Five fine wires lie in an open channel, 8 mm wide, in the inner side of a gimbal's elbow link, and need protection from a camera case that swings about 3 mm away. In the plane of the elbow, with x sideways and z forward from the centre of the driving motor's face, the channel's mouth runs from (6, 7) to (-31, 7), at 45° to (-38, 14), then forward to a motor housing whose edge is at z = 23; the link's face is 15 mm wide. Screw heads in 5 mm counterbores at x = 9.5 on the centre line, and at x = -4, 8.6 mm either side of it, must stay reachable after fitting. Outdoor use, 3,000 a year.

A thin strip that follows the channel is all that fits. It is laser-cut from 0.5 mm 5052 sheet, which bends without cracking, and gets two 45° bends with a 1 mm inside radius. In a 3 mm gap the strip costs half a millimetre.

It is 11 mm wide, so it rests on 1.5 mm of the link along each side of the channel; that is the gluing land. The same width passes the two side counterbores by 0.6 mm.

One end stops at x = 7, where the third counterbore begins, yet still covers the channel's start at x = 6. The other stops at z = 22.5, half a millimetre short of the motor housing. With no screws and no holes, the flat blank is a plain rectangle.

The model, in FreeCAD:

```python
"""Thermal yoke cover. The origin is the centre of the driving motor's face; Z points backward, into that motor, so each z is the brief's with its sign changed."""

import math
import FreeCAD as App
import Part
from FreeCAD import Vector


def slope(degrees):
    return math.tan(math.radians(degrees))


UNIT_D = 34
LINK_T = 7
STRIP_W = 11
STRIP_T = 0.5
THERMAL_YOKE = dict(reach=38, drop=40, knee=7)


def elbow_path(reach, drop, knee, depth, start=0, end=0):
    """Corners (x, z) of an elbow link, at a depth under its hollow side."""
    mitre = depth * slope(22.5)
    return [(start, depth - LINK_T), (knee - reach - mitre, depth - LINK_T), (-reach - depth, mitre - LINK_T - knee), (-reach - depth, end - drop)]


STRIP_ENDS, STRIP_BEND_R = dict(start=7, end=UNIT_D / 2 + 0.5), 1
link = THERMAL_YOKE

paths = [elbow_path(**link, depth=depth, **STRIP_ENDS) for depth in (0, -STRIP_T)]
side = [Vector(x, -STRIP_W / 2, z) for x, z in paths[0] + paths[1][::-1]]
strip = Part.Face(Part.makePolygon(side + side[:1])).extrude(Vector(0, STRIP_W, 0))
for path, radius in zip(paths, (STRIP_BEND_R + STRIP_T, STRIP_BEND_R)):
    corners = [Vector(x, 0, z) for x, z in path[1:3]]
    bends = [e for e in strip.Edges if any(e.CenterOfMass.distanceToPoint(c) < 0.01 for c in corners)]
    strip = strip.makeFillet(radius, bends)

result = strip
Part.show(result)
```
